Design the piece between the floor and each leg end of a 1,000 kg panel positioner.

The leg is a hollow section, 100 mm wide, with a 6 mm wall and lower edges rounded to 6 mm. All positions are along the leg from the floor anchor:
- The anchor is an M20 bolt through a 22 mm hole in the leg's bottom wall.
- The leg's bottom wall ends 35 mm beyond the anchor.
- An upright plate closes the leg 43 to 48 mm behind the anchor.

On an uneven floor two leg ends may carry the whole weight, about 5 kN each. The floor is concrete and is washed now and then. Nothing may stick out sideways, where people could trip. Each positioner has eight leg ends, which makes 480 a year.

A small flat plate is all this needs: 5 mm S235, laser-cut, tumbled, then welded under the leg and painted with it. It lifts the leg itself off the wet concrete.

It is 120 mm long. In front it ends flush with the leg, 35 mm beyond the anchor. Behind, it reaches back 85 mm, well past the upright closing plate, so the load that comes down this plate lands on the pad. At 5 kN the pressure on the concrete is 5,000 / 11,600 = 0.43 MPa, which is little.

The width is 100 mm, the same as the leg, so there is no edge to trip over. The leg's rounded lower edges leave a groove along both sides for the weld. One 22 mm hole lets the M20 anchor through, and the corners are rounded to 3 mm.

CAD program (CadQuery, mm):

```python
"""Foot pad."""

import cadquery as cq

LEG = 100
FOOT_PAD_T = 5


def make_foot_pad():
    return (
        cq.Workplane("XY")
        .center(-25, 0)
        .rect(120, LEG)
        .extrude(FOOT_PAD_T)
        .edges("|Z")
        .fillet(3)
        .cut(cq.Workplane("XY").circle(22 / 2).extrude(FOOT_PAD_T))
    )


result = make_foot_pad()
```
